A palletizing robot stands on a welded steel pedestal: a square tube between two 700 mm square plates. We need the brace that ties the tube's corner to both plates, one at each of the four corners, in line with the diagonal.

- Tube: 304.8 mm square, corner radius 15 mm. Datum: its corner line at the floor plate's upper face.
- The top plate's underside is 646.1 mm above the datum.
- Plate corners lie about 284 mm out from the datum along the diagonal.
- Floor anchors with 24 mm nuts stand 148 mm out and 53 mm to either side of the diagonal; a socket must reach them.
- Load: the arm's peak of 8,000 N m, taken by two opposite braces about 0.6 m apart, so 13 kN up or down each.
- Dusty hall, floor washed now and then.
- 600 a year.

The brace works in its own plane, so a flat plate is enough: S235, laser-cut, 9.53 mm thick, welded to tube and plates and painted with them.

It is 646.1 mm tall to fill the space between the plates. At both ends it reaches 188 mm out, to carry the plates' overhang along the diagonal. Between them it narrows to 118 mm over slopes 235 mm high, since the middle only passes the load along the tube. The inner corners of the waist have 20 mm radii.

Two 60 mm holes sit 62 mm from the ends. They leave the smallest section, about 109 mm: 13,000 / (109 x 9.53) = 12.5 MPa.

At under 10 mm thick on the diagonal, it leaves the anchor nuts free on both sides. The outline is the same at top and bottom, so it cannot be welded in upside down.

Both inner corners are cut off at 45 degrees, 15 mm along each edge. The fillet weld that already joins the tube to the floor plate, with legs of some 7 mm, runs round the tube's corner just there, and would hold a square corner 7 mm off the tube. The cut passes the weld with (15 - 7) / √2 = 5.7 mm to spare; the upper cut leaves room for the tube's weld to the top plate.

CAD program (build123d, mm):

```python
"""Rib."""

import math
from build123d import *

PEDESTAL_H = 680
FLOOR_T = 15.88
TOP_T = 18
COLUMN_H = PEDESTAL_H - FLOOR_T - TOP_T
RIB_T, RIB_FOOT, RIB_WAIST, RIB_SLOPE_H = 9.53, 188, 118, 235
RIB_HOLE_D, RIB_HOLE_AT = 60, (80, 62)
RIB_CUT = 15  # off both inner corners, to clear the welds round the tube's ends


def sin(a):
    return math.sin(math.radians(a))


def cos(a):
    return math.cos(math.radians(a))


def rounded(points):
    """A face from corners (x, y) or (x, y, radius)."""
    edges, ends = [], []
    for k, corner in enumerate(points):
        at, r = Vector(*corner[:2]), corner[2] if len(corner) > 2 else 0
        back, on = ((Vector(*points[j][:2]) - at).normalized() for j in (k - 1, (k + 1) % len(points)))
        half = back.get_angle(on) / 2
        ends.append((at + back * r * cos(half) / sin(half), at + on * r * cos(half) / sin(half)))
        edges.append(Edge.make_three_point_arc(ends[k][0], at + (back + on).normalized() * (r / sin(half) - r), ends[k][1]) if r else None)
    path = []
    for k, arc in enumerate(edges):
        path += [arc] * bool(arc) + [Edge.make_line(ends[k][1], ends[(k + 1) % len(ends)][0])]
    face = Face(Wire(path))
    return face if face.normal_at().Z > 0 else -face


SUB = Mode.SUBTRACT


def plate(outline, thickness, round_holes=(), windows=()):
    """A flat cut piece: its outline, holes (d, places) and windows."""
    with BuildPart() as flat:
        with BuildSketch():
            add(outline)
            for d, places in round_holes:
                with Locations(*places):
                    Circle(d / 2, mode=SUB)
            for window in windows:
                add(window, mode=SUB)
        extrude(amount=thickness)
    return flat.part


outline = rounded([(0, RIB_CUT), (RIB_CUT, 0), (RIB_FOOT, 0), (RIB_WAIST, RIB_SLOPE_H, 20), (RIB_WAIST, COLUMN_H - RIB_SLOPE_H, 20), (RIB_FOOT, COLUMN_H), (RIB_CUT, COLUMN_H), (0, COLUMN_H - RIB_CUT)])

result = plate(outline, RIB_T, [(RIB_HOLE_D, [RIB_HOLE_AT, (RIB_HOLE_AT[0], COLUMN_H - RIB_HOLE_AT[1])])])
```
